A lit marker whip, 1.8 m tall on a spring base, stands at one rear corner of a rover. It needs a seat on a bracket plate that is already there.

Datum: top edge of the bracket, on its outer face.

1. The bracket is an upright 6061 plate, 10 mm thick and 165 mm long. It unbolts sideways, so nothing may pass its inner face.
2. The whip's axis is vertical, 38 mm outside the datum and 15.5 mm from the middle of the bracket's length, toward the rover's middle.
3. Its base has an M12 stud 14 mm long under a 24 mm hexagon.
4. Jolts load the seat with 40 N m in any direction.
5. Exposed to mud and washing. Ten a year.

A level plate on the bracket's top edge does the job. It is 72 mm deep, from the bracket's inner face to 24 mm beyond the whip's axis, so the hexagon sits fully on it. It ends flush with the inner face and comes away with the bracket.

The thickness is 12 mm, one diameter of thread for the M12 stud, which then needs no nut. The width is 60 mm. The weld stands on the bracket's 10 mm edge. Welded 6061 yields at about 105 MPa.

Square edges would leave room only for a fillet under the tab, along the bracket's outer face. With 6 mm legs its throat is 4.2 mm, and 40 N m would bend that at about 225 MPa. So the tab's lower inner edge is bevelled 4 mm at 45°, and a second seam is laid there and dressed flush with the inner face. From the middle of that seam to the outer face is 8 mm, over which 40 N m pulls with 5 kN. That is 26 MPa on the seam's 48 × 4 mm between the rounded corners.

It is laser-cut from 6061-T6 with 6 mm corners, and the bevel is milled. The hole is drilled and tapped after welding, then tab and bracket are painted together.

CAD program (CadQuery, mm):

```python
"""Whip tab. The origin is its middle, x points in toward the rover and z up; the brief's datum lies at x = 26, z = -6. WHIP_AT and WHIP_TAB_X are places on the rover."""

import cadquery as cq

WHIP_AT = (-518, 1029)
WHIP_TAB = (72, 60)
WHIP_TAB_X = -506
WHIP_TAB_T = 12
WHIP_TAB_BEVEL = 4  # at 45°, under the inner edge, for a seam that is dressed flush with the bracket

WHIP_TAP = [(WHIP_AT[0] - WHIP_TAB_X, 0)]

tab = (
    cq.Workplane("XY")
    .box(*WHIP_TAB, WHIP_TAB_T)
    .edges("|Z")
    .fillet(6)
    .faces(">Z")
    .workplane(origin=(0, 0, 0))
    .pushPoints(WHIP_TAP)
    .hole(12)
)

# The bevel runs straight through the rounded corners.
bevel = (
    cq.Workplane("XZ", origin=(WHIP_TAB[0] / 2, 0, -WHIP_TAB_T / 2))
    .polyline(
        [
            (-2 * WHIP_TAB_BEVEL, -WHIP_TAB_BEVEL),
            (WHIP_TAB_BEVEL, -WHIP_TAB_BEVEL),
            (WHIP_TAB_BEVEL, 2 * WHIP_TAB_BEVEL),
        ]
    )
    .close()
    .extrude(WHIP_TAB[1], both=True)
)

result = tab.cut(bevel)
```
